We need 400,000 motor pinions a year for a toy drone's rotor drives. z is measured up from the end of the motor's shaft, which points down.

- The shaft is 1 mm across and 5 mm long, with a straight knurl of 1.08 mm from z = 0.5 to 2.5.
- It drives an acetal wheel of 64 teeth, module 0.3, 20 degrees, shifted by -0.35 module, 11.12 mm away, at 6.4:1.
- The wheel's teeth span z = 0.6 to 2.6 at rest and rise by 0.5 mm in flight.
- The pinion must pass a 4.8 mm hole with the motor, and clear a floor at z = -2.1.
- Torque is 1.0 mN m at 37,000 rpm, and 4.1 mN m when blocked.
- It is pushed on with a hand press that has no depth stop.

With no depth stop on the press, the pinion has to find its own height. Its bore is blind, with a 0.7 mm floor, and it goes on until the shaft touches. The teeth are 4 mm long and cover the wheel both at rest and lifted.

At 6.4:1 it has 10 teeth. A shift of +0.35 module matches the wheel and thickens the roots, leaving 0.73 mm of plastic between root and bore. The tips keep a land of 0.1 mm.

A blocked rotor puts 4.1 / 1.5 = 2.7 N on a tooth. Over the wheel's 2 mm face, with a form factor near 0.3, that is about 15 MPa. Moulded PA6 bears it, and runs better on acetal than acetal would on itself.

The 0.99 mm bore grips the plain shaft lightly, and the knurl carries the torque.

The model, in build123d:

```python
"""Pinion. It is pressed on until the motor's shaft meets the floor of its bore.

Here z = 0 is the pinion's closed end, 0.7 mm below the end of the shaft."""

import math
from build123d import *

PIN_DRAFT = 0.6
MODULE = 0.3
PINION_TEETH = 10
PROFILE_SHIFT = 0.35
PRESSURE_ANGLE = 20
PINION_FACE = 4
PINION_FLOOR = 0.7
PINION_BORE = 0.99
LEAD_IN = 0.3


def slope(degrees):
    return math.tan(math.radians(degrees))


def polar(r, degrees):
    return r * math.cos(math.radians(degrees)), r * math.sin(math.radians(degrees))


def post(d, tip, root, mode=Mode.ADD, draft=PIN_DRAFT):
    """A round post or cored hole along z: d across at its tip, and wider by the draft at its root."""
    radii = (d / 2 + abs(tip - root) * slope(draft), d / 2)
    with Locations((0, 0, (tip + root) / 2)):
        if draft:
            Cone(*(radii if tip > root else radii[::-1]), abs(tip - root), mode=mode)
        else:
            Cylinder(d / 2, abs(tip - root), mode=mode)


def lead_in(d, mouth, way, depth=LEAD_IN):
    """A chamfer at the mouth of a hole that runs up (way 1) or down (-1)."""
    with Locations((0, 0, mouth + way * depth / 2)):
        Cone(*(d / 2 + depth * 0.6, d / 2 - 0.02)[::way], depth, mode=Mode.SUBTRACT)


def gear_outline(teeth, shift, thinning=0):
    """Involute teeth, one of them on +x."""
    alpha, pitch_r = math.radians(PRESSURE_ANGLE), MODULE * teeth / 2
    base_r, tip_r, root_r = pitch_r * math.cos(alpha), pitch_r + MODULE * (1 + shift), pitch_r - MODULE * (1.25 - shift)
    thick = MODULE * (math.pi / 2 + 2 * shift * math.tan(alpha)) - thinning

    def flank(r, tooth, way):
        roll = math.acos(min(base_r / r, 1))
        half = thick / (2 * pitch_r) + math.tan(alpha) - alpha - math.tan(roll) + roll
        return polar(r, 360 * tooth / teeth + way * math.degrees(half))

    edges = []
    for k in range(teeth):
        rising, falling = ([flank(root_r + (tip_r - root_r) * i / 5, k, way) for i in range(6)] for way in (-1, 1))
        edges += [Edge.make_spline(rising), Edge.make_three_point_arc(rising[-1], polar(tip_r, 360 * k / teeth), falling[-1]),
                  Edge.make_spline(falling[::-1]), Edge.make_three_point_arc(falling[0], polar(root_r, 360 * (k + 0.5) / teeth), flank(root_r, k + 1, -1))]
    return Face(Wire(edges))


with BuildPart() as pinion:
    extrude(gear_outline(PINION_TEETH, PROFILE_SHIFT), amount=PINION_FACE)
    post(PINION_BORE, PINION_FLOOR, PINION_FACE, Mode.SUBTRACT, 0)
    lead_in(PINION_BORE, PINION_FACE, -1)

result = pinion.part
```
